A drone's pilot tells its front by a green light, and this part carries that light on the front of the battery hood. The hood's wall is 212 mm wide at its foot, leans back 3°, has edges rounded to 8 mm, and takes four 2.9 mm tapping screws from inside at x ±88, 10.3 and 82.3 mm up from the foot. The light shines forward and 39° below level through a window of 154 × 38 × 3 mm; its LED board, 150 × 30 mm, sits 11 mm behind the window on two 2.9 mm screws 136 mm apart and goes in from behind. Rain and sun reach it, and 80 are made a year.

Ledges, screw bosses and a slanted window in one hollow shell would need a mould with slides. For 80 a year I print it in PA12 powder, which needs no supports inside, and paint it against the sun.

Walls are 1.6 mm. The window drops into a pocket 0.6 mm larger than itself, which leaves room for sealant, and rests on a ledge 3 mm wide along its long sides. A bezel 0.8 mm high frames it. Behind the ledge, two bosses hold the board; the lit opening between them is 126 × 32 mm.

Four more bosses, 8 mm across with 2.3 mm pilot holes, meet the screws from the hood, each tied to the shell by a thin rib. The rim reaches 4 mm back over the hood's rounded edges, so the joint can be sealed there. On top, where housing and hood are level, the rim ends at a groove 0.9 mm deep, and rain from the hood's roof runs straight into it. Only the sealant keeps it out there, so it must fill the groove flush with the roof. Two 3.4 mm holes in the floor drain what still gets in.

The model, in CadQuery:

```python
"""Light housing. The drone's front is toward -y, and z counts from the lower edge of the body's walls: the foot of the hood's front wall is at y = -307, z = 120.7."""

import math
import cadquery as cq


def sin(a):
    return math.sin(math.radians(a))


def cos(a):
    return math.cos(math.radians(a))


BODY_R = 324
PLATE_T, PLATE_GAP, LOWER_TOP = 1.5, 70, 4
UPPER_Z = LOWER_TOP + PLATE_GAP
UPPER_TOP = UPPER_Z + PLATE_T
POST_L = 40
SKIN = 1.2
DECK_Z = UPPER_TOP + POST_L + SKIN
HOOD_STOP = (8, 4, 4)
HOOD_Z, ROOF_Z = DECK_Z + HOOD_STOP[2], 214
DRAIN_D = 3.4
HOOD_FOOT = [(166, 253), (106, 307)]  # the corners of one quarter; the tail end mirrors the front
HOOD_LEAN = (10, 6, 3)  # side, corner facet, end
HOOD_R = 8
CHIN, BROW = (323, 123), (364, 173)  # forward and up
NOSE_TIP, NOSE_CREST = (369, 188), (332, 214)
NOSE_HALF, NOSE_TAPER, NOSE_CORNER, NOSE_WALL, NOSE_R = 107, 14, 14, 1.6, 5
NOSE_WRAP = 4  # its rim reaches back over the hood's rounded edges, and is sealed to them
NOSE_SCREWS, NOSE_BOSS, PILOT_D = [(x, z) for x in (-88, 88) for z in (131, 203)], 8, 2.3
LENS, LENS_UP, LENS_LEDGE, BEZEL = (154, 38, 3), 38, 3, (2, 2.5, 0.8)  # bezel: margin, width, height
LIGHT_DEPTH = 14
LIGHT_SCREWS = [(-68, 0), (68, 0)]
NOSE_DRAINS = [(-60, -313), (60, -313)]


def quarters(corners):
    """A closed outline from the corners of one quarter."""
    return [*corners, *[(-x, y) for x, y in corners[::-1]], *[(-x, -y) for x, y in corners], *[(x, -y) for x, y in corners[::-1]]]


def facets_of(outline, z, leans):
    """A plane for each side of an outline at height z, leaning inward as it rises."""
    planes = []
    for a, b, lean in zip(outline, outline[1:] + outline[:1], leans):
        out = cq.Vector(b[1] - a[1], a[0] - b[0], 0).normalized()
        planes.append(cq.Plane((*a, z), normal=out * cos(lean) + cq.Vector(0, 0, sin(lean))))
    return planes


def shifted(plane, x=0, y=0, z=0):
    """The plane moved along its own axes."""
    return cq.Plane(plane.toWorldCoords((x, y, z)), plane.xDir, plane.zDir)


def faceted(planes, inset, radius, sharp):
    """The solid behind all the planes, inset from them, with its edges rounded but for those in the plane sharp."""
    solid = cq.Workplane().box(4 * BODY_R, 4 * BODY_R, 4 * BODY_R)
    for plane in [*[shifted(p, z=-inset) for p in planes], sharp]:
        solid = solid.intersect(cq.Workplane(plane).rect(8 * BODY_R, 8 * BODY_R).extrude(-8 * BODY_R))
    return solid.edges().filter(lambda e: abs(sharp.toLocalCoords(e.Center()).z) > 0.01).fillet(radius - inset)


def floor_at(z):
    return cq.Plane((0, 0, z), normal=(0, 0, -1))


ROOF = cq.Plane((0, 0, ROOF_Z))
HOOD_FACETS = facets_of(quarters(HOOD_FOOT), HOOD_Z, [HOOD_LEAN[k] for k in (1, 2, 1, 0, 1, 2, 1, 0)])
HOOD_FRONT = cq.Plane((0, -HOOD_FOOT[1][1], HOOD_Z), (1, 0, 0), (0, -cos(HOOD_LEAN[2]), sin(HOOD_LEAN[2])))
NOSE_SPOTS = [(x, z - HOOD_Z) for x, z in NOSE_SCREWS]  # on HOOD_FRONT


def across(a, b):
    """The plane through two points (forward, up) of the nose's side view, and square to that view; it faces out."""
    return cq.Plane((0, -a[0], a[1]), (1, 0, 0), (0, a[1] - b[1], a[0] - b[0]))


LENS_PLANE = shifted(across(CHIN, BROW), y=LENS_UP)


def lens_block(width, height, radius, depth):
    """A block with rounded corners, centred on the lens and raised from its plane."""
    outline = cq.Sketch().rect(width, height).vertices().fillet(radius)
    return cq.Workplane(LENS_PLANE).placeSketch(outline).extrude(depth)


sides = [cq.Plane((s * NOSE_HALF, -CHIN[0], CHIN[1]), normal=(s * cos(NOSE_TAPER), -sin(NOSE_TAPER), sin(HOOD_LEAN[1]))) for s in (1, -1)]
corners = [cq.Plane((s * (NOSE_HALF - 2 * NOSE_CORNER), -NOSE_TIP[0], NOSE_TIP[1]), normal=(s * 0.7, -0.7, 0.15)) for s in (1, -1)]
planes = [across(CHIN, BROW), across(BROW, NOSE_TIP), across(NOSE_TIP, NOSE_CREST), ROOF, floor_at(CHIN[1]), *sides, *corners]
back = cq.Plane(HOOD_FRONT.origin, normal=HOOD_FRONT.zDir * -1)
outside = faceted(planes, 0, NOSE_R, shifted(back, z=NOSE_WRAP))
hood = faceted(HOOD_FACETS + [ROOF], 0, HOOD_R, floor_at(HOOD_Z))

light_base = shifted(LENS_PLANE, z=-LENS[2])
bosses = (
    cq.Workplane(HOOD_FRONT).pushPoints(NOSE_SPOTS).circle(NOSE_BOSS / 2).extrude(2 * NOSE_BOSS + 6)
    .union(
        cq.Workplane(HOOD_FRONT)
        .pushPoints([(x, z - HOOD_Z + math.copysign(NOSE_BOSS, z - BROW[1])) for x, z in NOSE_SCREWS])
        .rect(NOSE_WALL, 2 * NOSE_BOSS)
        .extrude(2 * NOSE_BOSS)
    )
    .union(lens_block(LENS[0] + 2 * NOSE_WALL, LENS[1] + 2 * NOSE_WALL, 2 * NOSE_WALL, -LENS[2] - NOSE_WALL))
    .union(cq.Workplane(light_base).pushPoints(LIGHT_SCREWS).circle(NOSE_BOSS / 2).extrude(LENS[2] - LIGHT_DEPTH))
    .union(
        cq.Workplane(light_base)
        .pushPoints([(x + math.copysign(NOSE_BOSS / 2 + 2, x), y) for x, y in LIGHT_SCREWS])
        .rect(NOSE_BOSS + 1, 3)
        .extrude(LENS[2] - LIGHT_DEPTH)
    )
    .intersect(faceted(planes, NOSE_WALL / 2, NOSE_R, back))
)

bezel_in, bezel_out = [
    lens_block(LENS[0] + 2 * out, LENS[1] + 2 * out, 2 + out, BEZEL[2]) for out in (BEZEL[0], BEZEL[0] + BEZEL[1])
]
housing = (
    outside
    .cut(faceted(planes, NOSE_WALL, NOSE_R, shifted(back, z=NOSE_WRAP + 1)))
    .cut(hood)
    .union(bosses)
    .union(bezel_out.cut(bezel_in))
    .cut(lens_block(LENS[0] + 0.6, LENS[1] + 0.6, 2.3, -LENS[2]))
    .cut(lens_block(2 * LIGHT_SCREWS[1][0] - NOSE_BOSS - 2, LENS[1] - 2 * LENS_LEDGE, 2, -LIGHT_DEPTH))
    .cut(cq.Workplane(HOOD_FRONT).pushPoints(NOSE_SPOTS).circle(PILOT_D / 2).extrude(10))
    .cut(cq.Workplane(shifted(LENS_PLANE, z=-LIGHT_DEPTH)).pushPoints(LIGHT_SCREWS).circle(PILOT_D / 2).extrude(9))
    .cut(
        cq.Workplane("XY", origin=(0, 0, CHIN[1]))
        .pushPoints(NOSE_DRAINS)
        .circle(DRAIN_D / 2)
        .extrude(1.5 * NOSE_WALL, both=True)
    )
)

result = housing
```
